- Drives the ball feeder of a table tennis launcher: turns three screw segments and one gear, at up to 100 rpm.
- Datum: thrust face of the rear bush, x = 0; x runs toward the motor.
- Two sintered bushes, bore 8 mm, 8 mm long. The rear one reaches from 0 to -8, the front one from 167.4 (its thrust face) to 175.4.
- Three plastic screw segments, each 44 mm long with a 10.1 mm hexagon bore, sit next to the rear bush.
- Gear: bore 8.15 mm, back face at 132.4, 3 mm cross pin at 136.4.
- Coupling: bore 8 mm, 7.5 mm deep from 176.4, set screw at 179.9.
- Torque up to 0.9 N m in a jam. The segments' thrust, up to 130 N toward the motor, reaches the shaft through the gear and its pin.
- End play 0.2 to 0.5 mm. Indoors, no grease on the balls' side.
- 3,000 a year.

The segments want a hexagon and everything else wants a round journal, so I start from 10 mm hexagon bar in free-cutting stainless steel, which needs no coating next to the balls. The bar is sawn, and a journal is turned on each end to 7.97 mm, which leaves 0.03 mm in the bushes.

The hexagon stays 132 mm long, exactly three segments. Its rear shoulder stands 0.2 mm from the bush. Toward the motor the thrust goes into an E-clip in a 7 mm groove, 0.2 mm short of the front bush, so the total play is 0.4 mm. The groove is also the thinnest round section: 16 x 900 / (π x 7³) = 13 MPa at 0.9 N m, which is little.

A 3 mm hole takes the gear's pin, which also brings in the segments' thrust. At the coupling a flat 6.5 mm long gives the set screw a seat, so that its burr does not lock the hub on. Both ends are chamfered by 0.5 mm for the bushes.

The model, in CadQuery:

```python
"""Feed shaft. Hexagon bar with a journal at each end; z is the brief's x plus 100.6, so the rear bush's thrust face lies at z = 100.6."""

from math import sqrt
import cadquery as cq

NECK_X = 255
SCREW_X = (98.6, 270)
SHAFT_HEX = 10
JOURNAL_D = 8
SHAFT_FLAT = 0.5
BUSH_L = 8
BUSH_FLANGE = (16, 2)
CLIP = (7, 14, 0.9)
END_PLAY = 0.2
JOURNAL_PLAY = 0.03
CLIP_GROOVE = 0.95
MITRE_BACK = 22
MITRE_PIN = 18
CROSS_PIN_D = 3
COUPLING_X = (277, 300)
COUPLING_BORE = 7
FEED_SCREW_X = SCREW_X[0] + BUSH_FLANGE[1] + END_PLAY
FEED_CLIP_X = SCREW_X[1] - BUSH_FLANGE[1] - END_PLAY - CLIP[2]


def clip_groove(z):
    """The corners of an E-clip's groove in a journal, from z upward."""
    r = (JOURNAL_D - JOURNAL_PLAY) / 2
    return [(r, z), (CLIP[0] / 2, z), (CLIP[0] / 2, z + CLIP_GROOVE), (r, z + CLIP_GROOVE)]


r = (JOURNAL_D - JOURNAL_PLAY) / 2
low = SCREW_X[0] + BUSH_FLANGE[1] - BUSH_L
top = COUPLING_X[0] + COUPLING_BORE

shaft = (
    cq.Workplane("XZ")
    .polyline([(0, low), (r - 0.5, low), (r, low + 0.5), *clip_groove(FEED_CLIP_X), (r, top - 0.5), (r - 0.5, top), (0, top)])
    .close()
    .revolve(360, (0, 0), (0, 1))
)

hexagon = (
    cq.Workplane("XY", origin=(0, 0, FEED_SCREW_X))
    .polygon(6, 2 * SHAFT_HEX / sqrt(3))
    .extrude(NECK_X - MITRE_BACK - END_PLAY - FEED_SCREW_X)
)

cross_pin = (
    cq.Workplane("YZ", origin=(0, 0, NECK_X - MITRE_PIN))
    .circle(CROSS_PIN_D / 2)
    .extrude(JOURNAL_D, both=True)
)

flat = (
    cq.Workplane("XY", origin=(-JOURNAL_D, 0, COUPLING_X[0] + 0.5))
    .box(SHAFT_FLAT + JOURNAL_D / 2, 2 * JOURNAL_D, top - COUPLING_X[0] - 0.5, centered=(False, True, False))
)

result = shaft.union(hexagon).cut(cross_pin).cut(flat)
```
